- Closes the side of a quadcopter's electronics bay against grass and knocks.
- Datum: on the bay's floor, midway between two round posts; x along the craft, y outward.
- The posts are 5 mm in diameter and 23 mm tall, at x = ±26. A deck lies on them. Between x = ±21 its edge is at y = 1 or less, and at y = -3 in the middle, where a battery strap passes round it.
- The floor's edge curves in to y = 3 at x = 0 and reaches y = 8 only beyond x = ±11. A 0.5 mm insulating film on the floor reaches y = 5.3.
- Circuit boards reach y = 6, and the wires soldered to their edge bulge to y = 7.8.
- Three 1.7 mm motor leads pass out at each end, within 3.4 mm of the floor.
- It must go on and come off by hand with the deck removed.
- Made 6,000 times a year.

The posts are already there, so I hang the guard on them and use no screws. Two sleeves with 4.8 mm bores stretch by 4% over the 5 mm posts and grip. That needs an elastic material, and TPU also takes the knocks.

The panel is 38 mm long, 22.5 mm high and 1.8 mm thick. Its outer face lies 9.7 mm from the line of the posts, so the inner face, at 7.9 mm, just passes the wires. That is tight, but soft plastic does no harm if they touch. Slanting webs join it to the sleeves, whose walls are also 1.8 mm, so the moulding cools evenly.

The sleeves and webs start 3.5 mm above the floor, which lets the motor leads out at both ends, while the panel itself reaches down to the floor's level. It doesn't close the bay underneath by itself, though: between x = ±11 the floor's edge lies inside the panel, and past an insulating film that ends at y = 5.3 a slit up to 2.8 mm wide is open to grass from below. I therefore ask the film's designer to widen it there to y = 7.9, which leaves 0.2 mm to the panel's foot.

Panel and webs rise to 22.5 mm, 0.5 mm under the deck's level. A panel of 20 mm would leave 3 mm open to grass from the side, and webs that end with the sleeves, at 18.5 mm, would leave 4.5 mm. From above the bay stays open, 6.9 to 10.9 mm across to the deck's edge, because the battery strap needs that width. The sleeves stay 15 mm long, as a longer grip would make the guard harder to pull off by hand; above them the webs only lean on the posts. I mould the guard upright, parted at 17 mm height, and the faces taper by 0.6 degrees both ways from there.

The part in CadQuery (millimetres):

```python
"""Left guard."""

import cadquery as cq

POST_X = 26


def turned_end(corners):
    return [(-x, y) for x, y in reversed(corners)]


POST_D = 5
GUARD_OUT, GUARD_WALL, GUARD_H, GUARD_HALF, GUARD_PARTING = 9.7, 1.8, 22.5, 19, 17  # panel and webs end 0.5 under the deck
SLEEVE_D, SLEEVE_BORE = 8.4, POST_D - 0.2  # the soft sleeves stretch over the standoffs
SLEEVE_LOW, SLEEVE_HIGH = 3.5, 18.5


def outline(corners):
    """The face within straight lines from corner to corner."""
    return cq.Sketch().polygon(corners + corners[:1])


def drafted(sketch, z, height, angle):
    """A prism that narrows as it leaves the height z, upward or, with a negative height, downward."""
    prism = level(z).placeSketch(sketch).extrude(abs(height), taper=angle)
    return prism.mirror("XY", (0, 0, z)) if height < 0 else prism


def level(z):
    return cq.Workplane("XY", origin=(0, 0, z))


def make_left_guard():
    """The origin lies midway between the two posts, on the bay's floor; the panel is toward +y."""
    end = [(16.8, 0), (GUARD_HALF + 0.5, SLEEVE_LOW), (40, SLEEVE_LOW), (40, GUARD_H)]
    wing = [(GUARD_HALF - 0.6, GUARD_OUT - GUARD_WALL), (POST_X + 0.9, 1.7), (POST_X + 2.3, 2.9), (GUARD_HALF, GUARD_OUT)]
    posts = [(-POST_X, 0), (POST_X, 0)]

    panel = (
        outline(wing + turned_end(wing))
        .vertices(">>Y[-2]").fillet(2.2).reset()
        .vertices(">Y").fillet(4).reset()
    )
    sleeves = cq.Sketch().push(posts).circle(SLEEVE_D / 2).reset()
    side = (
        outline(end + turned_end(end))
        .vertices(cq.selectors.BoxSelector((-20, -1, -1), (20, SLEEVE_LOW + 1, 1)))
        .fillet(1)
        .reset()
    )

    return (
        drafted(panel, GUARD_PARTING, GUARD_H - GUARD_PARTING, 0.6)
        .union(drafted(panel, GUARD_PARTING, -GUARD_PARTING, 0.6))
        .union(drafted(sleeves, GUARD_PARTING, SLEEVE_HIGH - GUARD_PARTING, 0.6))
        .union(drafted(sleeves, GUARD_PARTING, -GUARD_PARTING, 0.6))
        .intersect(cq.Workplane("XZ").placeSketch(side).extrude(20, both=True))
        .cut(level(0).pushPoints(posts).circle(SLEEVE_BORE / 2).extrude(GUARD_H))
    )


result = make_left_guard()
```
